- A hinge pin for the universal joints in a running robot's two ankles and its waist: three a robot, 150 a year.
- It joins an aluminium fork to the cross that swings in it. Measured from the joint's centre, each cheek of the fork runs from 11 to 18 mm. The cheeks' holes will be made to suit the pin.
- The cross swings on two PTFE-lined bushes of 12 mm bore, each reaching from 1.9 to 10.9 mm from the centre.
- The pin must not turn or creep in the fork.
- It goes in from one side only, after the cross is in place.
- The ankle is the worst case: two rods pull 1.84 kN each and the landing adds 785 N, together 4.5 kN across the pin.
- It swings with every stride, without grease.

With 4.5 kN shared by two cheeks, each takes 2.25 kN. Its lever from the middle of a cheek to the middle of a bush is 8.1 mm, so the pin bends under 18 N m. At 12 mm diameter that is 107 MPa, easy for 42CrMo4. I harden the pin for the sake of its surface, and grind it because the lining wears on anything rough.

The pin has three diameters over its 36 mm. The head end is 12.03 and pressed into the near cheek. The middle is 11.96 and runs free in the bushes. The tip is 10.03 and pressed into the far cheek. The step at the tip lands on that cheek, so the pin stops at the right depth. The narrow tip also passes both bushes without touching them. A 0.4 mm chamfer leads the tip into its hole, and the free-running middle guides the head end into the near cheek.

The model, in OpenSCAD:

```openscad
// Cross pin.

$fn = 96;

TIGHT = 0.03;  // interference on a diameter, of a ground pin in a reamed hole in aluminium
SLIP = 0.04;  // play on a diameter
LEAD_IN = 0.4;
FORK_IN = 11;  // the edges of the ankle's cheeks lie open to the hand, and are broken 0.3 on the mill
FORK_OUT = 18;
PIN_TIP = 10;
SMALL_BUSH = [12, 14, 9, 20];

module cross_pin_profile(out = FORK_OUT) {
    tip = (PIN_TIP + TIGHT) / 2;
    seat = (SMALL_BUSH[0] + TIGHT) / 2;
    journal = (SMALL_BUSH[0] - SLIP) / 2;
    c = LEAD_IN;

    polygon([
        [0, out],
        [seat - c, out],
        [seat, out - c],
        [seat, FORK_IN],
        [journal, FORK_IN],
        [journal, c - FORK_IN],
        [journal - c, -FORK_IN],
        [tip, -FORK_IN],
        [tip, c - FORK_OUT],
        [tip - c, -FORK_OUT],
        [0, -FORK_OUT]
    ]);
}

rotate_extrude()
    cross_pin_profile();
```
